- Three hand syringes lie side by side in a small table console. This part steadies their nozzle ends.
- Datum: the middle syringe's axis, level, 24 mm above the table. The others lie 44 mm to each side.
- The barrels end 0.2 mm in front of this part. Nozzles are 9 mm long and taper from 4.5 to 4.0 mm; a tube pushes onto each from behind and needs 5.5 mm.
- Four rails of 3 mm sheet run along the syringes, on edge, 24 mm to each side of the middle, two below and two above. Their notches for this part are 3.2 mm wide, with floors 15.5 mm below and above the datum. The lower rails stand on the table.
- Thumb forces are taken at the front of the console; only a few newtons sideways arrive here.
- 20,000 a year, glued together by children.

Little force arrives here, so position and tube length settle the part. A 3 mm plywood plate leaves 5.8 mm of each nozzle free behind it, just enough for the tube; anything much thicker would take that away.

Three 4.9 mm holes at 44 mm spacing take the nozzles with about 0.4 mm of play, so that all three enter together when a child pushes the plate on.

The plate is 132 × 44 mm with fully round ends, concentric with the outer holes. Its lower edge stays 2 mm off the table, so the console stands on its rails and doesn't rock on the plate. Four notches, 3.2 mm wide and 6.5 mm deep, halve over the rails and hold the plate upright while the glue sets.

It is routed flat, holes and outline in one set-up. The notches have corner reliefs, so the rails reach the floor, and a 0.5 mm lead-in at the mouth.

CAD program (CadQuery, mm):

```python
"""Console rear plate."""

import math

import cadquery as cq

PLY = 3  # routed, as the shop has no die for plywood
GLUE_LINE = 0.1
SLOT = PLY + 2 * GLUE_LINE  # takes sheet of 3.0 to 3.2
LEAD_IN = 0.5
RELIEF_R, RELIEF_OFFSET = 0.8, 0.7  # the router's relief in each inside corner
NOZZLE_HOLE = 4.9
PLATE_L, PLATE_H, CONSOLE_Z = 132, 44, 24
HAND_PITCH = 44
RAIL_X = 24
RAIL_H = 15
RAIL_NOTCH = (RAIL_H - CONSOLE_Z + PLATE_H / 2) / 2

floor_y = PLATE_H / 2 - RAIL_NOTCH
inset = RELIEF_OFFSET / math.sqrt(2)
reliefs = [
    (x + end * (SLOT / 2 - inset), side * (floor_y + inset))
    for x in (-RAIL_X, RAIL_X)
    for side in (1, -1)
    for end in (-1, 1)
]

# Each slot runs from its floor outward
plate = (
    cq.Workplane("XY")
    .slot2D(PLATE_L, PLATE_H)
    .extrude(PLY)
    .faces(">Z")
    .workplane(origin=(0, 0, PLY))
    .rarray(2 * RAIL_X, 2 * floor_y + RAIL_H, 2, 2)
    .rect(SLOT, RAIL_H)
    .cutThruAll()
)

# Each square outside corner gets a lead-in, and each inside one a relief, so that tabs enter and seat
plate = (
    plate.edges("|Z")
    .filter(lambda e: abs(e.Center().y) > PLATE_H / 2 - 0.01 and abs(e.Center().x) < RAIL_X + SLOT)
    .chamfer(LEAD_IN)
    .faces(">Z")
    .workplane(origin=(0, 0, PLY))
    .pushPoints(reliefs)
    .hole(2 * RELIEF_R)
)

result = (
    plate.faces(">Z")
    .workplane(origin=(0, 0, PLY))
    .rarray(HAND_PITCH, 1, 3, 1)
    .hole(NOZZLE_HOLE)
)
```
